A rod beside a robot's shin tilts the foot by pushing on an arm ahead of the ankle, and this part carries the rod's lower ball out at the side of that arm. Measured outward from the arm's centreline, the arm is a Ø18 steel bar with a Ø11 hole across it and a flat at 7 mm; the ball is Ø12.7, 9 mm wide, with a 6 mm bore, centred at 33.5 mm, and its housing tilts a little on it. The rod pushes and pulls with up to 1,930 N at right angles to the part, step after step on indoor floors; each robot has two, which makes 200 a year.

The ball overhangs the arm, so bending decides this part. At the root of the ball's journal, 4.5 mm from the ball's middle, 1,930 N on a Ø6 section with a 3.3 mm drilling makes about 450 MPa. That would leave 7075 no margin, so the shaft is turned from 42CrMo4, quenched and tempered, and oiled.

Where it enters the arm it is Ø11.03, a press fit of 0.03 mm, and sees about 390 MPa with a lever of 26.5 mm. A Ø12.5 collar stops on the arm's flat and sets the ball's distance. The inner end runs 4 mm past the bar.

The shaft would crack in time if the full force came at every step. The journal's root, even with its 0.3 mm radius, and the edge of the press fit each about double the stress, to 900 and 780 MPa, while 42CrMo4, quenched and tempered, endures only about 500 MPa in reversed bending. The controller's designer is therefore asked to keep the rod to 1,000 N in walking, which brings the two places to at most 470 and 400 MPa, and leave the full force for rare stumbles. Walking has room for that: 20 kg on the toe's edge, 102 mm ahead of the ankle, makes 20 N m, or 670 N on the rod's 30 mm lever.

A sharp root, with a radius of 0.1 mm, would raise the stress about 2.7 times, to 630 MPa even at 1,000 N. The 0.3 mm radius needs room in the ball, so the rod end's designer is asked for a 0.4 mm chamfer at the edge of its bore. The shaft isn't plated, as nickel can take up to half of the steel's endurance; indoors a film of oil keeps rust away.

Toward the ball the collar tapers to Ø9, the size of the ball's flat face, so the housing can tilt without touching it. The journal ends 0.1 mm short of the ball's outer face. A screw in its M4 thread therefore clamps the ball, and carries none of the rod's force.

CAD program (build123d, mm):

```python
"""Side shaft. The lower rod end sits on its journal; the screw in it only keeps the ball on. It is oiled, not plated, as plating would cost it endurance."""

from build123d import *

ANKLE_X = -12
PITCH = {2: 0.4, 2.5: 0.45, 3: 0.5, 4: 0.7, 5: 0.8}
LEAD_IN = 0.4
PRESS = 0.02
PITCH_FACE = 8
CRANK_SEAT = 9
CRANK_PIN = (6, 16)
ROD_BALL = 9
ROD_X = PITCH_FACE + CRANK_SEAT + ROD_BALL / 2
SIDE_SHAFT_D = 11
ROOT_R = 0.3  # at the journal's root; a chamfer of 0.4 in the ball's bore clears it
CUT = Mode.SUBTRACT


def turned(*corners, edge=LEAD_IN, mode=Mode.ADD):
    """Revolves (diameter, z) corners about z; outside corners get a lead-in where there is room."""
    points, cut = [Vector(d / 2, z) for d, z in dict.fromkeys(corners)], []
    if sum(a.cross(b).Z for a, b in zip(points, points[1:] + points[:1])) < 0:
        points.reverse()
    for a, p, b in zip(points[-1:] + points, points, points[1:] + points[:1]):
        u, v = (a - p).normalized(), (b - p).normalized()
        sharp = edge and p.X > 0 and v.cross(u).Z > 0.99 and min((a - p).length, (b - p).length) >= 2.5 * edge
        cut += [p + u * edge, p + v * edge] if sharp else [p]
    with BuildPart() as solid:
        with BuildSketch(Plane.XZ):
            Polygon(*((p.X, p.Y) for p in cut), align=None)
        revolve(axis=Axis.Z)
    add(solid.part, mode=mode)


def hollow(*steps):
    """Cuts a round hole of (diameter, z) steps."""
    turned((0, steps[0][1]), *steps, (0, steps[-1][1]), edge=0, mode=CUT)


def tapped(d, depth):
    """A blind thread from z = 0 down, drilled three pitches deeper."""
    core = d - PITCH[d]
    hollow((d, 0), (d, -depth), (core, -depth), (core, -depth - 3 * PITCH[d]))


shoulder, fit, journal = ROD_X - ROD_BALL / 2 - ANKLE_X, SIDE_SHAFT_D + 0.03, CRANK_PIN[0] - PRESS
tip = shoulder + ROD_BALL - 0.1
with BuildPart() as part:
    turned((0, -13), (fit, -13), (fit, 7), (12.5, 7), (12.5, shoulder - 3), (9, shoulder - 0.5), (9, shoulder), (journal, shoulder), (journal, tip), (0, tip), edge=0.3)
    fillet([e for e in part.edges().filter_by(GeomType.CIRCLE) if abs(e.radius - journal / 2) < 0.01 and abs(e.arc_center.Z - shoulder) < 0.01], ROOT_R)
    with Locations((0, 0, tip)):
        tapped(4, 7)

result = part.part
```
